Up to 300 N m must pass from a shaft to a track sprocket that runs in seawater and mud, and 40 of these connecting pieces are needed a year. Taking the track's middle plane as zero and outward as positive, the 28 mm shaft has a 35 mm shoulder at −22 mm, ends at 39 mm and carries an 8 × 7 × 56 mm key, sunk 4 mm and centred at 9 mm; an end screw can clamp the piece against the shoulder. The sprocket is 10 mm thick about zero, with a 45.3 mm bore and six M8 threads on a 62 mm circle.

The key decides the length. At 300 N m the force at the shaft's surface is 300 / 0.014 = 21.4 kN. Over 48 mm of straight key and 3 mm of height, the pressure is 149 MPa. That is acceptable in 316 stainless as a peak, but leaves no reason to shorten the key.

The hub therefore runs from −22 to 40 mm and stands 1 mm proud of the shaft, so that the end screw clamps the hub and not the shaft. A 45 mm body centres the sprocket and leaves 5.2 mm of wall over the keyway.

An 80 mm flange, 12 mm thick, takes six M8 screws. At 12 kN each, friction carries 6 × 12,000 × 0.15 × 0.031 = 335 N m. A worn sprocket can be changed while the hub is kept. The shape is round, so it is turned; the keyway is broached.

The model, in build123d:

```python
"""Sprocket hub."""

import math
from functools import cache
from build123d import *

CLEAR = {3: 3.4, 4: 4.5, 5: 5.5, 6: 6.6, 8: 9, 10: 11, 12: 13.5, 16: 16.5, 25: 25.5}
LEAD_IN = 0.5
KEY_W = 8
KEY_RISE = 3.3
SPROCKET_T = 10
HUB_PCD, HUB_PILOT, SHAFT_D = 62, 45, 28
DOWN = (Align.CENTER, Align.CENTER, Align.MAX)


def polar(r, angle):
    return r * math.cos(math.radians(angle)), r * math.sin(math.radians(angle))


def frame(origin, z, x=None):
    return Plane(origin=origin, x_dir=x, z_dir=z).location


def on_face(points, z, way=1):
    """Places on a face at height z that looks up (1) or down (-1)."""
    return [frame((x, y, z), (0, 0, way)) for x, y in points]


def ring(pcd, count, start=0):
    return [polar(pcd / 2, start + 360 * k / count) for k in range(count)]


def outline(points, plane=Plane.XY):
    """A closed sketch through (u, v) or (u, v, radius); a negative radius is a chamfer."""
    ends = []
    for before, here, after in zip(points[-1:] + points[:-1], points, points[1:] + points[:1]):
        p, size = Vector(here[:2]), here[2] if len(here) > 2 else 0
        a, b = (Vector(before[:2]) - p).normalized(), (Vector(after[:2]) - p).normalized()
        half = math.radians(a.get_angle(b)) / 2
        run = size / math.tan(half) if size > 0 else -size
        ends.append((p + a * run, p + (a + b).normalized() * (size / math.sin(half) - size) if size > 0 else None, p + b * run))
    edges = []
    for (start, middle, end), following in zip(ends, ends[1:] + ends[:1]):
        if middle is not None:
            edges.append(Edge.make_three_point_arc(start, middle, end))
        elif (end - start).length > 1e-6:
            edges.append(Edge.make_line(start, end))
        if (following[0] - end).length > 1e-6:
            edges.append(Edge.make_line(end, following[0]))
    return plane * Face(Wire(edges))


def panel(u0, v0, u1, v1, r=0):
    return [(u0, v0, r), (u1, v0, r), (u1, v1, r), (u0, v1, r)]


def spin(points, mode=Mode.ADD):
    """Revolves the section (r, z) about z."""
    revolve(outline(points, Plane.XZ), Axis.Z, mode=mode)


def slab(points, z0, z1, mode=Mode.ADD, plane=Plane.XY):
    extrude(outline(points, plane.offset(z0)), z1 - z0, dir=plane.z_dir, mode=mode)


def holes(places, d, depth):
    with Locations(*places):
        Cylinder(d / 2, depth, align=DOWN, mode=Mode.SUBTRACT)


HUB_BACK = -22
HUB_FACE = 17
HUB_END = 40


@cache
def make_sprocket_hub():
    with BuildPart() as p:
        spin([(SHAFT_D / 2, HUB_BACK, -LEAD_IN), (HUB_PILOT / 2, HUB_BACK, -1), (HUB_PILOT / 2, SPROCKET_T / 2), (40, SPROCKET_T / 2), (40, HUB_FACE, -1), (HUB_PILOT / 2, HUB_FACE, 1), (HUB_PILOT / 2, HUB_END, -1),
              (SHAFT_D / 2, HUB_END, -LEAD_IN)])
        holes(on_face(ring(HUB_PCD, 6), HUB_FACE), CLEAR[8], HUB_FACE - SPROCKET_T / 2)
        slab(panel(0, -KEY_W / 2, SHAFT_D / 2 + KEY_RISE, KEY_W / 2), HUB_BACK, HUB_END, Mode.SUBTRACT)
    return p.part


result = make_sprocket_hub()
```
